Each drive axle of a tugger needs its parts held on at both ends. The axle is 20 mm in diameter with an M8 thread in each end.

At the inner end the part to hold is a ball bearing's inner ring, 20 bore and 28.6 outside, with 0.7 chamfers. At the outer end it is a wheel hub of 20 bore, whose keyway, 6 wide, reaches 12.8 from the axis; the key in it reaches 12.5 and must not creep out. Both stand 1 mm proud of the axle's end, so that they can be clamped. The bearing's outer ring must not be touched.

One design should serve both ends. The M8 button-head screw, 14 across, is tightened to 6 kN. Cornering adds about 250 N. There are two axles on each vehicle: 800 pieces a year.

A thick washer does both jobs. The outside diameter is nearly settled by the two seats: it must exceed 25.7 to cover the key, whose corners lie 12.85 from the axis, and stay inside the 28.6 ring. I take 26, so the key is shut in and the outer ring is free. The corners of the keyway itself lie at 13.15 and stay open by 0.15 mm, too little to let the key out.

The screw head presses near the hole and the seat pushes back near the rim, so the disc is dished. With 6 kN and about 6 mm between the two circles, the section across the middle sees some 11.7 N m. At 5 mm thick it has (26 - 9) x 5² / 6 = 71 mm³, which gives 165 MPa. At 4 mm it would be 257 MPa, above the yield of S235.

With a plain 9 mm hole and no close fit, there is nothing to turn. The discs are laser-cut from 5 mm plate, tumbled to take off the burr that would tilt them on the ring, and zinc-plated.

The model, in CadQuery:

```python
"""Axle cap."""

import cadquery as cq

COLLAR_D = 26
CAP_T = 5
CLEAR = {3: 3.4, 4: 4.5, 5: 5.5, 6: 6.6, 8: 9, 10: 11, 12: 13.5}


def make_axle_cap():
    return (
        cq.Workplane("XY")
        .circle(COLLAR_D / 2)
        .circle(CLEAR[8] / 2)
        .extrude(CAP_T)
    )


result = make_axle_cap()
```
